A push handle on a clinic machine is a steel tube whose open ends are screwed flat against a plate. Tightening the screws would flatten the tube. Something has to support it from inside and close the end.

- Tube: 25.4 mm outside, 20.4 mm bore, straight for 90 mm from the end.
- Two M6 screws cross the tube's axis, 15 and 48 mm from its end.
- A helper pulls the handle with up to 200 N.
- The ends lie inside a cabinet with cables; no sharp edge, and nothing wider than the tube.
- Indoors.
- 240 a year.

The tube wall can't bear a screw's clamping force across its hollow, so a solid core takes it. A turned 6061 bar does this, with two cross-drilled 6.6 mm holes for the M6 screws.

The core is 20.1 mm thick, 0.3 under the bore, so it slides in with glue and the tube can close on it only by that gap. It is 60 mm long, which leaves 12 mm beyond the centre of the inner screw. A 1 mm chamfer leads it in.

A cap 2 mm thick and 25 mm across closes the end. It stays 0.2 mm inside the tube's outline all round, and its edge is chamfered.

The part in CadQuery (millimetres):

```python
"""Handle plug. Fills the tube where its screws clamp it."""

import cadquery as cq

INCH = 25.4
CLEARANCE = {3: 3.4, 4: 4.5, 5: 5.5, 6: 6.6, 8: 9}
HANDLE_D = INCH
HANDLE_WALL = 2.5
HELPER_SCREWS = (15, 48)

plug = (
    cq.Workplane("XY", origin=(0, 0, -2))
    .circle((HANDLE_D - 0.4) / 2)
    .extrude(2)
    .faces("<Z")
    .edges()
    .chamfer(0.5)
    .faces(">Z")
    .workplane()
    .circle((HANDLE_D - 2 * HANDLE_WALL - 0.3) / 2)
    .extrude(60)
    .faces(">Z")
    .edges()
    .chamfer(1)
)

screws = (
    cq.Workplane("XZ", origin=(0, HANDLE_D / 2, 0))
    .pushPoints([(0, z) for z in HELPER_SCREWS])
    .circle(CLEARANCE[6] / 2)
    .extrude(HANDLE_D)
)

result = plug.cut(screws)
```
